Two fixed wheels under a towed dolly keep it from snaking. A sprung arm must carry them from a channel-shaped beam. Origin: floor below the tow carriage's pin; x rearward; mm.

- Beam: 72 wide outside, open below. Its side edges are at z 18 up to x 325 and rise to z 21 at its end, x 400. Its roof's underside is at z 48.
- Pivot: 10 mm pin through the beam at (340, 32.5), with a 2 mm washer each side.
- Wheels: 65 x 24, outside the arm, on one 10 mm axle at (410, 32.5).
- Springs: two at (385, ±14), 16 outside, 33 long under load, 37 N each.
- The wheels follow the floor by 7 up and down, with a stop at each end.
- The machine crosses 5 mm steps.

40 a year, indoors.

The arm has to straddle the beam and also give the springs a floor, which makes it a U: 3 mm S235, laser cut with two folds. Inside it measures 77, so beam and washers fit with 1 mm to spare.

The springs press 45 mm behind the pivot and the wheels stand 70 behind it. The wheels therefore get 2 x 37 x 45/70 = 48 N, plus the weight of arm and wheels.

The web lies at z 12 to 15, which gives the springs their 33 mm. It also makes both stops. Ahead of the pivot a 29 mm heel has 3 mm to rise before it meets the beam's edge. Behind it the web has 6 mm at the beam's end. Either way that is just under 6 degrees, or 7 mm at the wheels.

The screws that centre the springs leave almost 9 mm above the floor, enough for a 5 mm step. The arm is zinc plated after folding.

CAD program (FreeCAD, mm):

```python
"""Guide arm."""

import FreeCAD as App
import Part
from FreeCAD import Vector

SIDES = (-1, 1)  # left, right
CLEAR = {3: 3.4, 4: 4.5, 5: 5.5, 6: 6.6, 8: 9, 10: 10.5}  # clearance holes by thread
THIN_T = 3
GUIDE_WHEEL = (65, 24)
ARM_Z, ARM_PIN_D = GUIDE_WHEEL[0] / 2, 10
BEAM_HALF = 36
ARM_PIVOT_X = 340
ARM_AXLE_X = 410
ARM_HEEL = 29
ARM_WEB_Z = 12
ARM_TOP = 44
ARM_HALF = BEAM_HALF + 2.5 + THIN_T
ARM_SPRINGS = [(385, s * 14) for s in SIDES]


def block(x0, x1, half, z0, z1, r):
    """A box centred on y = 0, with its two lower long edges rounded."""
    box = Part.makeBox(x1 - x0, 2 * half, z1 - z0, Vector(x0, -half, z0))
    edges = [e for e in box.Edges
             if e.BoundBox.ZMax < z0 + 0.01 and abs(e.CenterOfMass.y) > half - 0.01]
    return box.makeFillet(r, edges)


t, b, front, rear = THIN_T, 2 * THIN_T, ARM_PIVOT_X - ARM_HEEL, ARM_AXLE_X + 12

# folded channel
arm = block(front, rear, ARM_HALF, ARM_WEB_Z, ARM_TOP, b)
arm = arm.cut(block(front - 1, rear + 1, ARM_HALF - t, ARM_WEB_Z + t, ARM_TOP + 1, t))

# upper corners of the sides
corners = [e for e in arm.Edges
           if e.CenterOfMass.z > ARM_TOP - 0.01 and abs(e.Length - t) < 0.01]
arm = arm.makeFillet(8, corners)

# pin and spring holes
holes = [Part.makeCylinder((ARM_PIN_D + 0.3) / 2, 2 * ARM_HALF + 2,
                           Vector(x, -ARM_HALF - 1, ARM_Z), Vector(0, 1, 0))
         for x in (ARM_PIVOT_X, ARM_AXLE_X)]
holes += [Part.makeCylinder(CLEAR[6] / 2, t + 2, Vector(x, y, ARM_WEB_Z - 1))
          for x, y in ARM_SPRINGS]
arm = arm.cut(holes)

result = arm.removeSplitter()
Part.show(result)
```
